Please design the long link of a server's folding cable arm. We need 200,000 a year; each arm uses two, one turned upside down.

Datum: elbow pin axis, mid-height. The far pin is at x = 360, y = 31. Both pins are 4 mm and upright. The forks they sit in are 32.4 mm high inside, and the elbow's back is 6.2 mm from its pin on the -y side. Cables run along -y. Folded, the twin link lies on +y with its elbow pin 63 mm away in y, and the two spread apart by 3° toward their ends.

Cable holders hook on at x = 92, 168 and 260. Each needs three windows 12.6 mm wide: 5 mm high at z = ±9.5 and 6 mm high at z = 0. Two straps, 16 × 1.2 mm, thread through near the ends. A 4 mm guide pin passes at (116, 29.6).

The link carries about 9 N of cable. Server exhaust at 60 °C must get through.

Two pins, a cable side and a twin that folds close by suggest a shallow channel with its flat back to the cables. It is 1.2 mm galvanised steel, blanked, formed, trimmed and pierced; the volume pays for the tools.

The channel is 32 mm high, which leaves 0.2 mm at each side in the forks. At the elbow its back lies 6 mm outside the pin. A 34° crank then brings it to y = 25, where about 15 mm remains between the two links' backs. That takes a 7 mm flange from each. Round lugs carry the pins in 4.2 mm holes, and a small lug takes the guide pin.

Along the web are 69 vents, 5 mm square. Two vent fields lie in panels sunk 1.2 mm, which stiffen the web. Strap slots are 17.5 × 2.4 mm, in pairs at z = ±11.5. Holder windows and strap slots are symmetrical about mid-height, so the link works either way up. There are also a 4 mm gauge hole and two small slits by the elbow.

The part in CadQuery (millimetres):

```python
"""Link."""

from math import asin, atan2, cos, degrees, hypot, radians, sin, tan
import cadquery as cq

SHEET, BEND = 1.2, 1.0  # galvanised sheet, inside radius
CORNER = SHEET + BEND
PLAY, PUNCH_R = 0.2, 0.6
PIN_D = 4
PIVOT_HOLE = PIN_D + PLAY
LINK_L, LINK_H, LINK_FLANGE = 360, 32, 7
PIN_BACK = 6  # from the web's outer face to a hinge pin
WEB_Y, CRANK, CRANK_R = 25, 34, 20
WRAP_STUB, WEB_SHORT = 2.5, 8
LUG_D, LUG_OFF, LUG_REACH, LUG_TAPER = 9.4, 1, 18, 45
VENT, VENT_PITCH, VENT_ROWS = 5, 7.5, 3
OPEN_VENTS = [(61, 3), (294, 6)]  # middle, columns
SUNK_VENTS = [(130, 6), (213, 8)]
PANEL_H, PANEL_RIM, PANEL_R, PANEL_DEPTH = 25, 6, 4, 1.2
GAUGE_X, GAUGE_D = 76, 4
SLIT, SLIT_X, SLIT_Z = (7, 1.4), 0.2, (3, -11.5)
BASKET_X = (92, 168, 260)
SEAT_W, SEAT_WINDOWS = 12.6, [(9.5, 5), (0, 6), (-9.5, 5)]  # middle and height of each basket window
STRAP_X, STRAP_UP_CRANK, STRAP_SLOT, STRAP_Z = 327, 30, (17.5, 2.4), 11.5
FORK_BACK = PIN_BACK + SHEET + PLAY
GUIDE_AT = (116, WEB_Y + 4.6)
GUIDE_LUG = 7.6


def polar(r, angle, about=(0, 0)):
    return about[0] + r * cos(radians(angle)), about[1] + r * sin(radians(angle))


def channel(path, height, flange, t=SHEET, r=BEND):
    """A channel whose web's outer face follows the path, with the flanges on its left."""
    h, corner = height / 2, r + t
    start = path.val().startPoint().toTuple()
    return (
        cq.Workplane("YZ", origin=start)
        .moveTo(flange, h)
        .lineTo(corner, h)
        .tangentArcPoint((0, h - corner), relative=False)
        .lineTo(0, corner - h)
        .tangentArcPoint((corner, -h), relative=False)
        .lineTo(flange, -h)
        .lineTo(flange, t - h)
        .lineTo(corner, t - h)
        .tangentArcPoint((t, corner - h), relative=False)
        .lineTo(t, h - corner)
        .tangentArcPoint((corner, h - t), relative=False)
        .lineTo(flange, h - t)
        .close()
        .sweep(path)
    )


def lug(plane, eye, d, foot, foot_d=1.6):
    """A hinge lug that is round at its eye and tapers to a foot on the flange."""
    run = (foot[0] - eye[0], foot[1] - eye[1])
    toward, side = degrees(atan2(run[1], run[0])), 90 - degrees(asin((d - foot_d) / 2 / hypot(*run)))
    taper = [
        polar(d / 2, toward + side, eye),
        polar(d / 2, toward - side, eye),
        polar(foot_d / 2, toward - side, foot),
        polar(foot_d / 2, toward + side, foot),
    ]
    round_end = cq.Workplane(plane).moveTo(*eye).circle(d / 2).extrude(SHEET)
    return round_end.union(cq.Workplane(plane).polyline(taper).close().extrude(SHEET))


def on_flange(path, distance, flange):
    """A point just inside a flange's edge, so far along the web; negative counts from its end."""
    wire = path.val()
    u = distance / wire.Length() % 1
    point = wire.positionAt(u) + cq.Vector(0, 0, 1).cross(wire.tangentAt(u)) * (flange - 1)
    return point.x, point.y


def dent(x, length, height, r, depth, through=0):
    """The hollow of an emboss in a web or, through a sheet so thick, the swelling on its far side."""
    grow = through * tan(radians(22.5))
    outline = cq.Sketch().rect(height + 2 * grow, length + 2 * grow).vertices().fillet(r + grow)
    return cq.Workplane("ZX", origin=(x, WEB_Y + through, 0)).placeSketch(outline).extrude(depth, taper=45)


def punch(places, length, height, depth):
    """Punches with rounded corners, standing at these places."""
    return places.rect(length, height).extrude(depth).edges("|Y").fillet(PUNCH_R)


WRAP_X = PIN_BACK * tan(radians(CRANK / 2))
CRANK_X = WRAP_X + (WEB_Y + PIN_BACK) / tan(radians(CRANK))
CRANK_MIDDLE = (CRANK_X + CRANK_R * tan(radians(CRANK / 2)), WEB_Y - CRANK_R)  # of the upper bend
LINK_END = (LINK_L, WEB_Y + PIN_BACK)
CRANK_STRAP = polar(STRAP_UP_CRANK, CRANK, (WRAP_X, -PIN_BACK))
PANELS = [(x, n * VENT_PITCH + PANEL_RIM, PANEL_H, PANEL_R, PANEL_DEPTH) for x, n in SUNK_VENTS]


def link_path(stub=WRAP_STUB, end=LINK_L - WEB_SHORT):
    return (
        cq.Workplane("XY")
        .moveTo(-stub, -PIN_BACK)
        .lineTo(0, -PIN_BACK)
        .tangentArcPoint(polar(PIN_BACK, CRANK - 90), relative=False)
        .lineTo(*polar(CRANK_R, CRANK + 90, CRANK_MIDDLE))
        .tangentArcPoint((CRANK_MIDDLE[0], WEB_Y), relative=False)
        .lineTo(end, WEB_Y)
        .wire()
    )


def flange_strip(plane, start, end, inner, outer):
    """A strip of flange between two distances in from the web: from so far up the crank to x = end."""
    foot = polar(start, CRANK, (WRAP_X, -PIN_BACK))
    return (
        cq.Workplane(plane)
        .moveTo(*polar(inner, CRANK + 90, foot))
        .lineTo(*polar(CRANK_R + inner, CRANK + 90, CRANK_MIDDLE))
        .tangentArcPoint((CRANK_MIDDLE[0], WEB_Y + inner), relative=False)
        .lineTo(end, WEB_Y + inner)
        .lineTo(end, WEB_Y + outer)
        .lineTo(CRANK_MIDDLE[0], WEB_Y + outer)
        .tangentArcPoint(polar(CRANK_R + outer, CRANK + 90, CRANK_MIDDLE), relative=False)
        .lineTo(*polar(outer, CRANK + 90, foot))
        .close()
        .extrude(SHEET)
    )


def link_openings():
    """Punches for the vents, holder windows and strap slots in a link's web, square to its straight part."""
    depth = -LINK_END[1]
    punches = []
    for x, columns in OPEN_VENTS + SUNK_VENTS:
        vents = cq.Workplane("XZ", origin=(x, 0, 0)).rarray(VENT_PITCH, VENT_PITCH, columns, VENT_ROWS)
        punches.append(punch(vents, VENT, VENT, depth))
    for z, height in SEAT_WINDOWS:
        windows = cq.Workplane("XZ").pushPoints([(x, z) for x in BASKET_X])
        punches.append(punch(windows, SEAT_W, height, depth))
    for x, angle in ((STRAP_X, 0), (polar(SHEET / 2, CRANK + 90, CRANK_STRAP)[0], CRANK)):
        slots = cq.Workplane("XZ").pushPoints([(x, STRAP_Z), (x, -STRAP_Z)])
        length = STRAP_SLOT[0] * cos(radians(angle)) + SHEET * sin(radians(angle))
        punches.append(punch(slots, length, STRAP_SLOT[1], depth))
    return punches


path = link_path()
lower = cq.Plane(origin=(0, 0, -LINK_H / 2), xDir=(1, 0, 0), normal=(0, 0, 1))
flange = (
    flange_strip(lower, WRAP_STUB, LINK_L - WEB_SHORT, LINK_FLANGE - 4, LINK_FLANGE)
    .union(lug(lower, (0, LUG_OFF), LUG_D, on_flange(path, LUG_REACH, LINK_FLANGE)))
    .union(lug(lower, (LINK_L, LINK_END[1] + LUG_OFF), LUG_D, on_flange(path, -LUG_TAPER, LINK_FLANGE)))
    .union(cq.Workplane(lower).moveTo(*GUIDE_AT).circle(GUIDE_LUG / 2).extrude(SHEET))
)
link = (
    channel(path, LINK_H, PIN_BACK - 1)
    .union(flange)
    .union(flange.translate((0, 0, LINK_H - SHEET)))
)
for panel in PANELS:
    link = link.union(dent(*panel, SHEET)).cut(dent(*panel))

slits = cq.Workplane("XZ").pushPoints([(SLIT_X, z) for z in SLIT_Z])
link = link.cut(punch(slits, *SLIT, FORK_BACK))
for opening in link_openings():
    link = link.cut(opening)

link = link.cut(
    cq.Workplane("XZ", origin=(GAUGE_X, WEB_Y + SHEET, 0)).circle(GAUGE_D / 2).extrude(CORNER)
)
link = link.cut(
    cq.Workplane(lower).pushPoints([(0, 0), LINK_END, GUIDE_AT]).circle(PIVOT_HOLE / 2).extrude(LINK_H)
)

result = link
```
